Children should be able to change the look of their toy tank's wheels. Please design the wheel's decorative face, which goes on and off by hand with 10 to 30 N and turns with the wheel. Datum: the wheel's axis and its outer rim face, z outward, in mm.

The rim face spans radii 16.9 to 18.3. The wheel's web lies behind it, from z = -7.5 to -6. It has three windows at 30, 150 and 270 degrees, each 3.9 wide and open from radius 14.25 to 16.4. Behind them it is free to z = -16. In the middle stand the wheel's hub, 6.4 across, up to z = -1.5, and on some wheels an axle head 5.5 across, up to z = -0.1.

Nothing may stand out beyond z = 13. The face should look aggressive, but it will be handled and stepped on. We use 400,000 a year.

Swapping by hand calls for snaps, and ABS takes both the bending and a solid colour. Three legs moulded with the face pass through the wheel's windows, which also makes it turn with the wheel.

Each leg is 1.4 mm thick and 3.6 wide, with a 0.35 mm barb that hooks inward behind the web. It must spring by 0.3 to pass the window's edge. Over a free length of about 7.6 mm, that strains the root by 1.5 × 1.4 × 0.3 / 7.6² = 1.1%, which is about the most that ABS stands again and again. The barb's holding side is a ramp of 1.4 to 1, so a firm pull frees it.

Springing a leg takes 2200 × 3.6 × 1.4³ × 0.3 / (4 × 7.6³) = 3.7 N. With a friction of 0.2, the three legs hold with 3 × 3.7 × 1.6 / 0.72 = 25 N on a stiff ring. The ring's twist and the barb's tilt may halve that, which leaves about 12 N, to be tested.

A 0.5 mm barb would hold too firmly. Each leg would spring by 0.45, which strains it by 1.6% and takes 5.6 N. On a ramp of 2 to 1 the three would hold with 3 × 5.6 × 2.2 / 0.6, or about 60 N, and half of that is still about 30 N, the most allowed.

The barb's leading side is steep too: it rises 0.55 in 0.4 mm. Spread over 1.6 mm, the same rise would let the face go on with only 3 × 3.7 × 0.54 / 0.93 = 6 N, where 10 N is the least allowed. Even 1 to 1 gives only 3 × 3.7 × 1.2 / 0.8 = 17 N on a stiff ring, or about 8 N if the ring's twist halves it. The steeper side takes 3 × 3.7 × 1.575 / 0.725 = 24 N, or about 12 N if halved. The barb's tilt of up to 3.4 degrees steepens it further, to 1.56 to 1, which makes at most 3 × 3.7 × 1.76 / 0.69 = 28 N. This is to be tested as well. Beyond the barb, each leg has a straight tip 1.2 mm long, which finds the window before the leg must spring.

A ring 34.8 mm across rests on the rim. Six bent spokes, each with a spike, lead to a six-sided boss with a pyramid, whose tip stands at z = 7. The boss is hollow, 8.4 across at its mouth, to clear the axle head. Cores through three openings form the barbs without slides.

The model, in build123d:

```python
"""Hub. z = 0 lies on the wheel's rim. The barbs hold on a steep ramp, and a pull frees the hub to change it."""

import math
from build123d import *

DRAFT = 1  # degrees
TRACK_WIDTH = 15
HUB_R, HUB_RING, HUB_HEIGHT, SPOKES = 17.4, 2.8, 7, 6
SPOKE = [(5, 1.5, 3.4, 2.7), (8.6, 2.9, 4.9, 3.1), (13.5, 1.3, 4.1, 3.7), (17, 0, 1.8, 3.9), (17.8, 0, 1, 3.9)]  # radius, back, face, half width
SPIKE = [(10.6, 4.1), (15.5, 2), (15.4, 5.3), (14.8, 5.7)]  # its outer edge stands upright
LEG_R, LEG_THICK, LEG_WIDTH, BARB = 14.3, 1.4, 3.6, 0.35  # the hub's three snap legs


def tan(degrees):
    return math.tan(math.radians(degrees))


def oblong(x0, x1, y0, y1):
    return [(x0, y0), (x1, y0), (x1, y1), (x0, y1)]


def grown(points, by, closed=True):
    """The outline moved outward, with sharp corners; an open line moves to its right."""
    corners = [Vector(p) for p in points]
    area = sum(a.cross(b).Z for a, b in zip(corners, corners[1:] + corners[:1]))
    out, count = [], len(corners)
    for k, p in enumerate(corners):
        sides = [(p - corners[k - 1]) if closed or k else None, (corners[(k + 1) % count] - p) if closed or k < count - 1 else None]
        normals = [Vector(s.Y, -s.X).normalized() for s in sides if s is not None]
        way = (normals[0] + normals[-1]) / (1 + normals[0].dot(normals[-1]))
        q = p + way * (-by if closed and area < 0 else by)
        out.append((q.X, q.Y))
    return out


def ring_of(points):
    return Wire.make_polygon([Vector(p) for p in points])


def skin(*sections):
    """A solid with straight sides through sections of corner points."""
    return Solid.make_loft([ring_of(s) for s in sections], ruled=True)


def prism(points, z0, z1, draft=DRAFT):
    """The outline at z0, narrowing toward z1 by the draft."""
    return skin([(*p, z0) for p in points], [(*p, z1) for p in grown(points, -abs(z1 - z0) * tan(draft))])


def post(x, y, z0, z1, d, draft=DRAFT):
    """A boss or a hole, d across at z0, narrowing toward z1 by the draft."""
    base, height = Plane((x, y, z0), z_dir=(0, 0, z1 - z0)), abs(z1 - z0)
    return Solid.make_cone(d / 2, d / 2 - height * tan(draft), height, base) if draft else Solid.make_cylinder(d / 2, height, base)


def across(profile, y0=-70, y1=70):
    """A side profile, (x, z) corners or a face in the XY plane, drawn out from y0 to y1."""
    face = profile if isinstance(profile, Face) else Face(ring_of(profile))
    return Solid.extrude(Plane.XZ.offset(-y0) * face, (0, y1 - y0, 0))


def turned(profile):
    """A solid of revolution about z, from (radius, z) corners."""
    return Solid.revolve(Plane.XZ * Face(ring_of(profile)), 360, Axis.Z)


def round_about(shape, count, first=0):
    return [shape.rotate(Axis.Z, first + 360 * k / count) for k in range(count)]


def cut(*shapes):
    add(list(shapes), mode=Mode.SUBTRACT)


def keep(shape):
    add(shape, mode=Mode.INTERSECT)


def common(a, b):
    return Compound(a.intersect(b).solids())


catch = -TRACK_WIDTH / 2 - 0.1
spoke = skin(*[[(r, -w, back), (r, w, back), (r, w - 0.05, z - 0.4), (r, w - 0.5, z), (r, 0.5 - w, z), (r, 0.05 - w, z - 0.4)] for r, back, z, w in SPOKE])
spike = common(across(SPIKE), prism(oblong(8, 18, -0.65, 0.65), 1.5, HUB_HEIGHT, 2))
outer = LEG_R + LEG_THICK
leg = across([(LEG_R + 0.14, 0.6), (outer + 0.1, 0.6), (outer - 0.1, catch - 2.3), (LEG_R + 0.25, catch - 2.3), (LEG_R + 0.2, catch - 1.1), (LEG_R - BARB, catch - 0.7), (LEG_R - BARB, catch - 0.25), (LEG_R, catch)])  # its tip finds the window before the barb meets the edge
leg = common(leg, prism(oblong(12, 18, -LEG_WIDTH / 2, LEG_WIDTH / 2), 0.6, -10))
with BuildPart() as hub:
    add(turned([(HUB_R - HUB_RING, 0), (HUB_R, 0), (HUB_R, 1.1), (HUB_R - 1, 2), (HUB_R - HUB_RING + 0.6, 2), (HUB_R - HUB_RING, 1.2)]))
    add(round_about(spoke, SPOKES))
    keep(post(0, 0, 0, HUB_HEIGHT, 2 * SPOKE[-1][0]))
    add(round_about(spike, SPOKES))
    with BuildSketch(Plane.XY.offset(2.2)) as centre:
        RegularPolygon(6.7, 6, rotation=30)
    extrude(centre.sketch, -3.7, taper=DRAFT)
    extrude(centre.sketch, 1.3, taper=DRAFT)
    extrude(hub.faces().filter_by(Plane.XY).filter_by(lambda f: abs(f.center().Z - 3.5) < 0.01)[0], 1.2, taper=25)
    add(skin(*[[Vector(r, 0, z).rotate(Axis.Z, 30 + 60 * k) for k in range(6)] for r, z in ((4, 4.5), (0.5, HUB_HEIGHT))]))
    cut(turned([(0, -2), (4.2, -2), (4.05, 2.7), (0, 4.2)]))
    add(round_about(leg, 3, 30))

result = hub.part
```
